- One half of a short link in a toy dinosaur's tail, which a child bends sideways and which stays bent.
- Datum: front joint axis (upright), at the height of the belly there; y toward the tip, z up.
- Section ahead: 3.85 mm holes on the datum axis, and a friction ring at z = 26.9. Its skin ends at y = 4.
- Section behind: a 3.6 mm peg at y = 22, with a ring of 3.5 mm bore and 1 mm cord at z = 29. Its skin begins at y = 27.2.
- Both joints swing ±8°.
- The tail's outline: 25.4 mm wide at y = 4.6, 22 mm at y = 26.6.
- Other half: one 2.3 × 6 mm screw from this side, on the middle plane's normal.
- Load: 12 N at the tail's tip, 70 mm behind the datum.
- 60,000 a year.

Split down the middle, the link needs no cores across the draw: pegs, holes and ring seat are all cut in half by the joint face. It is moulded in ABS with 1.4 mm walls.

The front peg is 3.6 mm across and nearly as tall as the section, about 28.6 mm. A lifting load on the tip then becomes a couple of 12 × 70 / 28.6 = 29 N at the peg's ends, where a short peg would see far more. A tongue 2 mm thick on this half ties the peg to the shell. A small hole in it takes a dowel of the other half, so one screw is enough.

The rear seat leaves the 1 mm ring cord only 0.8 mm, and that friction holds the bend.

The gap to the section ahead is 1.2 mm in the middle. The front face leans back, which opens the gap to about 3 mm at the flank, where 8° of swing uses 1.8 mm. A hollow ridge, 5 mm high, carries on the line of the back.

CAD program (FreeCAD, mm):

```python
"""Tail C right. The origin is the whole tail's: the brief's datum lies at x = 0, y = 128.4, z = 112.3, and the axes run the same way."""

import FreeCAD as App
import Part
from FreeCAD import Vector
import math

DRAFT = 0.6
PAST, REACH = 1.5, 75  # how far a room runs past the parting, and a boss before it is trimmed to the wall
BOSS, CLEAR, WELL, HEAD_ROOM, SEAT, SPIGOT = 4.6, 2.6, 7.4, 4.9, 2.6, 1.2  # for 2.3 mm tapping screws
TAIL_ROWS = [(12, 111, 145.5, 15), (38, 104.5, 145.5, 18), (82, 103.4, 144.2, 16.4), (108, 107.4, 141.6, 14.5), (133, 113.4, 141.4, 12.7),
             (155, 121.5, 144, 11), (176, 131.5, 149.5, 9), (198, 149, 157.5, 4)]  # (along, belly, back, half width)
TAIL_WALL, TAIL_PEG, TAIL_PEG_IN, TAIL_GAP, RIDGE = 1.4, 3.6, 4, 1.2, 7
TAIL_CORD, TAIL_RING_DOWN, TAIL_SEAT = 1, 2.2, 4.2  # a friction ring on each peg, in a seat under the back of the section before


def box(u0, u1, v0, v1, r=0):
    return [(u0, v0, r), (u1, v0, r), (u1, v1, r), (u0, v1, r)]


def shifted(points, by, closed=False):
    """The corners of a line whose edges each move to their left by their own amount."""
    points = [Vector(p[0], p[1], 0) for p in points]
    following = points[1:] + points[:1] if closed else points[1:]
    ways = [(b - a).normalize() for a, b in zip(points, following)]
    lefts, out = [Vector(-w.y, w.x, 0) for w in ways], []
    for k, p in enumerate(points):
        i, j = (k - 1, k) if closed else (max(k - 1, 0), min(k, len(ways) - 1))
        turn = ways[i].cross(ways[j]).z
        if abs(turn) < 0.2:
            move = (lefts[i] * by[i] + lefts[j] * by[j]) * (1 / (1 + ways[i].dot(ways[j])))
        else:
            move = (ways[j] * by[i] - ways[i] * by[j]) * (1 / turn)
        out.append((p.x + move.x, p.y + move.y))
    return out


def ring(outline, inset=0.0, h=0.0):
    """The wire of a (y, z) outline at x = h, set in all round, with its corners rounded."""
    if sum(a[0] * b[1] - b[0] * a[1] for a, b in zip(outline, [*outline[1:], outline[0]])) < 0:
        outline = outline[::-1]
    n = len(outline)
    corners = [Vector(h, y, z) for y, z in shifted(outline, [inset] * n, True)]
    sides = [corners[(k + 1) % n] - corners[k] for k in range(n)]
    ways = [Vector(s).normalize() for s in sides]
    turns = [math.atan2(ways[k - 1].cross(ways[k]).x, ways[k - 1].dot(ways[k])) for k in range(n)]
    legs = [max(p[2] - inset * math.copysign(1, t), 0.3) * math.tan(abs(t) / 2) if p[2:] and p[2] else 0 for p, t in zip(outline, turns)]
    room = [min(1, (sides[k].Length - 0.06) / max(legs[k] + legs[(k + 1) % n], 1e-9)) for k in range(n)]
    legs = [leg * min(room[k - 1], room[k]) for k, leg in enumerate(legs)]
    edges = []
    for k, corner in enumerate(corners):
        if legs[k]:
            middle = corner + (ways[k] - ways[k - 1]).normalize() * (legs[k] * math.tan(abs(turns[k]) / 4))
            edges.append(Part.Arc(corner - ways[k - 1] * legs[k], middle, corner + ways[k] * legs[k]).toShape())
        edges.append(Part.LineSegment(corner + ways[k] * legs[k], corners[(k + 1) % n] - ways[k] * legs[(k + 1) % n]).toShape())
    return Part.Wire(edges)


def lofted(wires):
    """A solid ruled through wires. Its flat facets are true planes."""
    faces = []
    for face in Part.makeLoft(wires, True, True).Faces:
        if isinstance(face.Surface, Part.BSplineSurface):
            u0, u1, v0, v1 = face.ParameterRange
            a, b, c, d = (face.valueAt(u, v) for u, v in ((u0, v0), (u1, v0), (u1, v1), (u0, v1)))
            middle = face.valueAt((u0 + u1) / 2, (v0 + v1) / 2)
            if (a + b + c + d - middle * 4).Length < 1e-7 and abs((c - a).cross(d - b).normalize().dot(b - a)) < 1e-9:
                face = Part.Face(Part.makePolygon([a, b, c, d, a]))
        faces.append(face)
    skin = Part.makeCompound(faces)
    skin.sewShape()
    return Part.makeSolid(skin.Shells[0])


def slab(outline, levels, side=1, inset=0.0):
    """An outline lofted through levels (h, set in). With an inset: the room inside it, which runs past the parting."""
    if inset:
        top, edge = levels[-1]
        profile = shifted([(-e, h) for h, e in levels] + [(-edge - 10, top)], [inset] * len(levels))[:-1]
        levels = [(h, -u) for u, h in profile]
        (h0, e0), (h1, e1) = levels[:2]
        start = h0 - PAST
        levels[0] = (start, e0 + (e1 - e0) * (start - h0) / (h1 - h0))
    return lofted([ring(outline, e, side * h) for h, e in levels])


def pad(outline, root, tip, draft=DRAFT):
    """A rib, pad or pocket: its outline is that of its tip, and it grows toward its root."""
    if not draft:
        return Part.Face(ring(outline, 0, root)).extrude(Vector(tip - root, 0, 0))
    return lofted([ring(outline, -abs(tip - root) * math.tan(math.radians(draft)), root), ring(outline, 0, tip)])


def post(place, d, root, tip, draft=DRAFT):
    """A boss, peg or cored hole: d across at its tip, growing toward its root."""
    length = abs(tip - root)
    base, way = Vector(root, *place), Vector(math.copysign(1, tip - root), 0, 0)
    if not draft:
        return Part.makeCylinder(d / 2, length, base, way)
    return Part.makeCone(d / 2 + length * math.tan(math.radians(draft)), d / 2, length, base, way)


def hull(cuts, side=1, inset=0.0, lean=(0.04, 0.04)):
    """A half body lofted along y through sections (-z, h) that run from rim to rim; its ends lean in. With an inset: the room inside it, open at the far end."""
    vs, lines = [v for v, _ in cuts], [[Vector(u, h, 0) for u, h in line] for _, line in cuts]
    for end, near, step in ((0, 1, inset * math.hypot(1, lean[0])), (-1, -2, 1 if inset > 0 else 0)):
        lines[end] = [p + (q - p) * (step / (vs[near] - vs[end])) for p, q in zip(lines[end], lines[near])]
        vs[end] += step
    wires, last = [], len(vs) - 1
    for k, line in enumerate(lines):
        i, j, by = max(k - 1, 0), min(k + 1, last), []
        for e in range(len(line) - 1):
            way = (line[e + 1] - line[e]).normalize()
            drift = (lines[j][e] + lines[j][e + 1] - lines[i][e] - lines[i][e + 1]) * 0.5
            by.append(inset * min(math.hypot(1, way.cross(drift).z / (vs[j] - vs[i])), 1.8))
        points = shifted([(p.x, p.y) for p in line], by)
        for rim, above in ((0, 1), (-1, -2)):
            (u0, h0), (u1, h1), low = points[rim], points[above], -PAST if inset > 0 else 0
            points[rim] = (u0 + (u1 - u0) * (low - h0) / (h1 - h0), low)
        slope = lean[0] * (k == 0) - lean[1] * (k == last)
        corners = [Vector(side * h, vs[k] + slope * h, -u) for u, h in points]
        wires.append(Part.makePolygon(corners + corners[:1]))
    return lofted(wires)


def wells(body, places, side, within):
    """Wells that lead the screws down to the bosses of the other half."""
    for p in places:
        body = body.fuse(post(p, WELL, side * REACH, 0).common(within))
        body = body.cut(post(p, HEAD_ROOM, side * REACH, side * SEAT))
        body = body.cut(post(p, BOSS + 0.2, -side, side * (SPIGOT + 0.02), 0))
        body = body.cut(post(p, CLEAR, 0, side * (SEAT + 1), 0))
    return body


def dowel(body, place, long=1.8):
    """The hole for a peg on the other half, so that a single screw cannot turn them."""
    return body.cut(post(place, 2.05, 1, -long - 0.3, 0))


def tail_at(along):
    """Belly, back and half width anywhere along the tail."""
    a, b = next(((a, b) for a, b in zip(TAIL_ROWS, TAIL_ROWS[1:]) if along <= b[0]), TAIL_ROWS[-2:])
    return [p + (q - p) * (along - a[0]) / (b[0] - a[0]) for p, q in zip(a[1:], b[1:])]


def tail_skin(first, last, side, inset=0.0):
    cuts = []
    for k in range(first, last + 1):
        along = TAIL_ROWS[k][0] + TAIL_GAP / 2 * ((k == first) - (k == last))
        belly, back, half = tail_at(along)
        deep = back - belly
        cuts.append((along, [(-z, h) for z, h in ((belly, 0), (belly + 0.3, 0.36 * half), (belly + 0.26 * deep, 0.9 * half), (belly + 0.62 * deep, half), (back - 0.3, 0.64 * half), (back, 0))]))
    return hull(cuts, side, inset, lean=(0.13, 0.015))


def tail_pivot(k):
    return TAIL_ROWS[k][0] - TAIL_PEG_IN - TAIL_GAP / 2


def tail_screw(k):
    along = (TAIL_ROWS[k][0] + tail_pivot(k + 1)) / 2 - 1
    return along, sum(tail_at(along)[:2]) / 2


def tail_ring_height(k):
    return tail_at(tail_pivot(k))[1] - TAIL_RING_DOWN


def tail_socket(body, k, side):
    """In the end of the section before row k: holes for its pegs, and the seat of the ring that grips the upper one."""
    y, z = tail_pivot(k), tail_ring_height(k)
    r, half = TAIL_PEG / 2 + 0.8 * TAIL_CORD, 0.7 * TAIL_CORD
    block = pad(box(y - 3.8, y + TAIL_PEG_IN - 0.5, z + TAIL_RING_DOWN - TAIL_SEAT, z + 4), side * 20, 0)
    body = body.fuse(block.common(tail_skin(k - 1, k, side, TAIL_WALL / 2)))
    hole = Part.makeCylinder((TAIL_PEG + 0.25) / 2, z + TAIL_RING_DOWN + 2 - 95, Vector(0, y, 95))
    profile = [Vector(u, y, v) for u, v in ((0, z - half - 0.05), (r, z - half), (r, z + half), (0, z + half + 0.05))]
    seat = Part.Face(Part.makePolygon(profile + profile[:1])).revolve(Vector(0, y, 0), Vector(0, 0, 1), 360)
    return body.cut(hole).cut(seat)


def tail_tongue(body, k, side):
    """Its pegs swing in the section before row k."""
    start, pivot, clear = TAIL_ROWS[k][0], tail_pivot(k), TAIL_WALL * 1.15 + 0.4
    belly, back = tail_at(pivot)[:2]
    under = back - TAIL_SEAT - 0.5
    tongue = [(y, tail_at(y)[0] + clear) for y in (pivot - 3, start + 2)] + [(start + 2, under), (pivot - 3, under)]
    peg = Part.makeCylinder(TAIL_PEG / 2, back - 0.2 - (belly + 0.3), Vector(0, pivot, belly + 0.3), Vector(0, 0, 1), 180)
    peg = peg.rotated(Vector(0, pivot, 0), Vector(0, 0, 1), -side * 90)
    body = body.fuse(pad(tongue, 0, side * 2, 0)).fuse(peg).removeSplitter()
    return dowel(body, (pivot, (belly + under) / 2))


k = 4
side = -1

start, end = TAIL_ROWS[k][0], TAIL_ROWS[k + 1][0]
rise = RIDGE * (1 - (k - 2) * 0.13)
ridge = [(y, tail_at(y)[1] + up, r) for y, up, r in ((start + 2, -1, 0), (start + 2.4, rise, 1.5), (end - 9, rise - 0.8, 1.5), (end - 8.4, -1, 0))]
levels = [(0, 0), (tail_at(end - 8)[2] * 0.3, 0.15), (tail_at(end - 8)[2] * 0.3 + 1.4, 1.2)]

section = tail_skin(k, k + 1, side).fuse(slab(ridge, levels, side)).removeSplitter()
section = tail_tongue(section, k, side)
section = section.cut(tail_skin(k, k + 1, side, TAIL_WALL))
section = section.cut(slab([(y, z - 3 * (r == 0), r) for y, z, r in ridge], levels, side, 1.3))
section = tail_socket(section, k + 1, side)
section = wells(section, [tail_screw(k)], side, tail_skin(k, k + 1, side, TAIL_WALL / 2))

result = section.removeSplitter()
Part.show(result)
```
